- A levelling rod beside a robot's forearm; it keeps the wrist level.
- Two pivots, 1,300 mm apart. Each has two taper roller bearings 30207 (35 x 72 x 18.25) on a pin pressed into a lug. The cones' backs lie 13 and 53.5 mm from the lug's face.
- The first lug is on the rod's left, the second on its right. The rod runs 3 mm from each. A 50 x 72 x 8 seal faces the lug, and a cover with three M4 screws on an 82 mm circle closes the far side.
- The levers are 550 mm long. The angle between lever and rod closes to 11°, and to 9.9° on the overtravel stop. The wrist's hub, 74 mm in radius, then lies beside the shank.
- 13 kN, push or pull.
- Quantity: 300 a year, in corrosive dust.

On the stop, the line of pivots passes only 550 x sin 9.9° = 95 mm from the wrist's axis. Hub and half the shank together need just as much, so a straight rod would touch. I set the shank 18 mm to the outside, which leaves about 18 mm of air.

The offset adds bending. The shank is 46 mm deep and 48 mm thick, with a long flute in each side that leaves a 20 mm web. At 13 kN it sees about 24 MPa, and it buckles only above 80 kN.

A356, sand cast on its side with the parting in the middle, gives the flutes and offset without machining. The eyes are cored and then bored from both faces.

Each eye is 70 mm wide and 96 mm across. Its seats are 28.25 mm deep towards the lug and 37.75 mm on the cover's side, with a 4 mm land between. They are mirrored from one eye to the other, as the lugs are.

The part in build123d (millimetres):

```python
"""Upper rod."""

from collections import namedtuple
from math import acos, atan2, cos, degrees, hypot, radians, sin, tan
from build123d import *

FORE_LENGTH = 1300
DRAFT, STOCK, BLEND, LEAD_IN = 2, 4, 6, 0.8
EDGE_BREAK = 0.5  # on cut edges that a hand meets
CUP_GRIP = 0.05
PITCH = {4: 0.7, 5: 0.8, 6: 1, 8: 1.25, 10: 1.5, 12: 1.75, 16: 2, 20: 2.5}
SUNK_HEAD = 8.96  # ISO 10642, M4
WAYS = {"+X": (1, 0, 0), "-X": (-1, 0, 0), "+Y": (0, 1, 0), "-Y": (0, -1, 0), "+Z": (0, 0, 1), "-Z": (0, 0, -1)}
Cut = namedtuple("Cut", "kind way level spots d depth frame", defaults=[Pos()])


def polar(radius, angle, about=(0, 0)):
    return about[0] + radius * cos(radians(angle)), about[1] + radius * sin(radians(angle))


def circle_of(count, across, start=0, about=(0, 0), without=()):
    return [polar(across / 2, start + 360 * k / count, about) for k in range(count) if k not in without]


def facing(way, level, spot=(0, 0)):
    """The place on a face, with z pointing out of it."""
    point = list(spot)
    point.insert("XYZ".index(way[1]), level)
    return Plane(tuple(point), x_dir=(0, 1, 0) if way[1] == "X" else (1, 0, 0), z_dir=WAYS[way]).location


def mouths(cut, lift=0):
    return [cut.frame * facing(cut.way, cut.level, spot) * Pos(0, 0, lift) for spot in cut.spots]


def both_sides(table):
    """A table for the left side, with its mirror image on the right."""
    return {f"{side} {name}": cut._replace(way=way, level=sign * cut.level)
            for side, way, sign in (("left", "+Y", 1), ("right", "-Y", -1)) for name, cut in table.items()}


Taper = namedtuple("Taper", "d D T B C roller count angle lean apex reach")
SMALL = Taper(35, 72, 18.25, 17, 15, 8.7, 17, 13.856, 11.931, -117.359, 129.395)  # 30207
Cap = namedtuple("Cap", "bore outside thick circle")
ROD_CAP = Cap(SMALL.D, 94, 4, 82)
GAP = 3
ROD_EYE_W = 70
ROD_EYE_R = 48
ROD_SET = 18  # the shank lies this far outside its eyes' line, to pass the wrist's hub while the overtravel stop is squeezed
ROD_CONES = (13, 53.5)  # backs of the two cones, from the lug's face


def turned(profile):
    """A body of revolution about z through (radius, z) points."""
    with BuildPart() as body:
        with BuildSketch(Plane.XZ):
            Polygon(*profile, align=None)
        revolve(axis=Axis.Z)
    return body.part


def pitch_of(cut):
    return 1 if cut.kind == "port" else PITCH[cut.d]


def drilled_depth(cut):
    """Drill and depth under a drilled, reamed or tapped hole."""
    if cut.kind in ("tap", "port"):
        return round(cut.d - pitch_of(cut) + 0.01, 1), cut.depth + 3 * pitch_of(cut)
    return round(cut.d - 0.3, 1) if cut.kind == "ream" else cut.d, cut.depth


def machine(table):
    """Cuts the faces, seats and holes of a table into the part that is being built."""
    tools = []
    for cut in table.values():
        r = cut.d / 2
        drill, deep = drilled_depth(cut)
        point = [(drill / 2, -deep), (0, -deep - drill / 2 * tan(radians(20)))]
        profile = {"face": [(r, 0), (r, cut.depth), (0, cut.depth)],
                   "tap": [(r, 0), (r, -cut.depth), (drill / 2, -cut.depth), *point],
                   "seat": [(r + LEAD_IN, 0), (r, -LEAD_IN), (r, -cut.depth), (0, -cut.depth)],
                   "sunk": [(SUNK_HEAD / 2, 0), (r, r - SUNK_HEAD / 2), *point],
                   "rim": [(r - EDGE_BREAK - 1, 1), (r - EDGE_BREAK + cut.depth, -cut.depth), (r - EDGE_BREAK + 2 * cut.depth + 1, 1)],
                   "drill": [(r, 0), *point]}.get("tap" if cut.kind == "port" else cut.kind, [(r, 0), (r, -cut.depth), (0, -cut.depth)])
        tool = turned(profile if cut.kind == "rim" else [(0, 0), *profile])
        tools += [place * tool for place in mouths(cut)]
    add(tools, mode=Mode.SUBTRACT)


def cap_threads(cap, way, level, *spots):
    return Cut("tap", way, level, [hole for spot in spots for hole in circle_of(3, cap.circle, about=spot)], 4, 10)


def side_plane(y):
    return Plane.XZ.offset(-y)


def band(circles, plane=Plane.XY):
    """The outline that runs anticlockwise round circles (u, v, radius); a negative radius is a hollow."""
    normals = [degrees(atan2(b[1] - a[1], b[0] - a[0]) - acos((a[2] - b[2]) / hypot(b[0] - a[0], b[1] - a[1])))
               for a, b in zip(circles, circles[1:] + circles[:1])]
    with BuildSketch(plane) as sketch:
        with BuildLine():
            for k, (here, ahead) in enumerate(zip(circles, circles[1:] + circles[:1])):
                come, go = normals[k - 1], normals[k]
                sweep_angle = (go - come) % 360 if here[2] > 0 else -((come - go) % 360)
                ThreePointArc(*[polar(here[2], come + sweep_angle * f, here) for f in (0, 0.5, 1)])
                Line(polar(here[2], go, here), polar(ahead[2], go, ahead))
        make_face()
    return sketch.sketch


def wing(circles, start, end, edge):
    """A cast plate that rises with draft from y = start to y = end, where its edge is rounded."""
    with BuildPart() as body:
        extrude(band(circles), abs(end - start), taper=DRAFT)
        fillet(body.faces().sort_by(Axis.Z)[-1].edges(), edge)
        if end > start:
            mirror(about=Plane.XY, mode=Mode.REPLACE)
    return side_plane(start) * body.part


def slab(circles, y0, y1, edge):
    """A cast plate between y0 and y1, parted in its middle."""
    with BuildPart() as body:
        for y in (y0, y1):
            add(wing(circles, (y0 + y1) / 2, y, edge))
    return body.part


def drum(radius, low, high, parting, edge=3):
    """A cast boss about z, with draft both ways from the parting."""
    levels = [low, parting, high] if low < parting < high else [low, high]
    widest = min(max(parting, low), high)
    with BuildPart() as body:
        with BuildSketch(Plane.XZ) as half:
            Polygon((0, low), *[(radius - abs(z - widest) * tan(radians(DRAFT)), z) for z in levels], (0, high), align=None)
            fillet([v for v in half.vertices() if v.X > 1 and abs(v.Y - parting) > 0.1], edge)
        revolve(axis=Axis.Z)
    return body.part


def boss(spot, radius, y0, y1, parting, edge=3):
    return facing("+Y", 0, spot) * drum(radius, y0, y1, parting, edge)


def rod_cuts(length, lug_sides):
    """Hole table of a levelling rod whose eyes have their lugs on those sides."""
    half, eyes = ROD_EYE_W / 2, [(0, 0), (length, 0)]
    near, far = ROD_CONES[0] + SMALL.T - GAP, ROD_EYE_W + GAP - ROD_CONES[1] + SMALL.T
    table = both_sides({"eye faces": Cut("face", "+Y", half, eyes, 2 * ROD_EYE_R + 6, STOCK + 1)})
    for end, spot, lug in zip(("first", "second"), eyes, lug_sides):
        left, right = (near, far) if lug == "+Y" else (far, near)
        table[f"left cup seat, {end} eye"] = Cut("seat", "+Y", half, [spot], SMALL.D - CUP_GRIP, left)
        table[f"right cup seat, {end} eye"] = Cut("seat", "-Y", -half, [spot], SMALL.D - CUP_GRIP, right)
        table[f"shoulder, {end} eye"] = Cut("bore", "+Y", half - left, [spot], SMALL.D - 8, 6)
        table[f"cap threads, {end} eye"] = cap_threads(ROD_CAP, *(("-Y", -half) if lug == "+Y" else ("+Y", half)), spot)
    return table


UPPER_ROD_CUTS = rod_cuts(FORE_LENGTH, ("+Y", "-Y"))


def rod_skin(length, depth):
    with BuildPart() as skin:
        add(slab([(0, ROD_SET, depth / 2), (length, ROD_SET, depth / 2)], -24, 24, 4))
        for side in (-1, 1):  # flutes leave an I section
            with BuildSketch(Plane(facing("-Y" if side > 0 else "+Y", side * 25, (length / 2, ROD_SET)))):
                SlotOverall(length - 170, depth - 20)
            extrude(amount=15, taper=15, mode=Mode.SUBTRACT)
            fillet(skin.edges(Select.LAST).filter_by_position(Axis.Y, -11, 11), 4)
        for x in (0, length):
            add(boss((x, 0), ROD_EYE_R, -ROD_EYE_W / 2 - STOCK, ROD_EYE_W / 2 + STOCK, 0))
            fillet(skin.edges(Select.NEW), BLEND)
    return skin.part


UPPER_ROD_DEPTH = 46

with BuildPart() as rod:
    add(rod_skin(FORE_LENGTH, UPPER_ROD_DEPTH))
    machine(UPPER_ROD_CUTS)

result = rod.part
```
